- Closes the service hatch of a laser cutter's electrical bay and lets in the air for bay and fume fan.
- Datum: the hatch's centre; x to the right as seen from the machine's front, z up.
- Hatch: 640 x 330 in a flat steel wall. M4 threads lie around it at x = 0 and ±331, z = 0 and ±176, less the centre.
- The cover lies on the wall's outside.
- Behind it are 230 V parts. A 12 mm test finger must not enter, and the cover needs its own earth stud, M5, at x = -196, z = 138.
- The narrowest passage downstream has 41 cm². The cover should offer clearly more.
- Removed for service only; indoor dust.
- Make 300 a year.

The hatch lies in a flat wall, so a flat plate closes it without folds. It is laser-cut from 1.5 mm DC01 and powder-coated, with bare metal left at the earth stud.

At 680 x 370 it laps the hatch by 20 all round, which leaves 9 from the screws' centres to the edge. Eight screws hold it. With only the four corner ones, the 662 between them would let a thin plate bow and rattle.

Forty slots of 4 x 50 stand in two rows, 105 above and below the middle. They open 79 cm², almost twice the narrowest passage, so the cover doesn't throttle the fan. A slot 4 wide keeps out the test finger with a good margin. The corners are rounded to 6.

The model, in CadQuery:

```python
"""Rear cover. Origin at the hatch's centre, on the wall's outside; x as in the brief, y down, z out of the machine.
The earth stud's z = 138 is therefore y = -138 here."""

import cadquery as cq

SHEET = 1.5
CLEAR = {3: 3.4, 4: 4.5, 5: 5.5, 6: 6.6, 8: 9}  # ISO 273, medium


def grid(us, vs):
    return [(u, v) for u in us for v in vs]


def row(count, pitch, middle=0):
    return [middle + (k - (count - 1) / 2) * pitch for k in range(count)]


PLATE = (620, 310)
HATCH, COVER_LAP = (PLATE[0] + 20, PLATE[1] + 20), 20  # the wired plate goes in through it
COVER_SCREWS = [p for p in grid(row(3, HATCH[0] / 2 + 11), row(3, HATCH[1] / 2 + 11)) if p != (0, 0)]
COVER_BOND_AT = (-196, 138)

cover = (
    cq.Workplane("XY")
    .box(HATCH[0] + 2 * COVER_LAP, HATCH[1] + 2 * COVER_LAP, SHEET, centered=(True, True, False))
    .edges("|Z")
    .fillet(6)
    .faces(">Z")
    .workplane(origin=(0, 0, 0))
    # vents
    .rarray(28, 2 * 105, 20, 2)
    .slot2D(2 * 25, 4, 90)
    .cutThruAll()
    .pushPoints(COVER_SCREWS)
    .hole(CLEAR[4])
    .pushPoints([(COVER_BOND_AT[0], -COVER_BOND_AT[1])])
    .hole(5)
)

result = cover
```
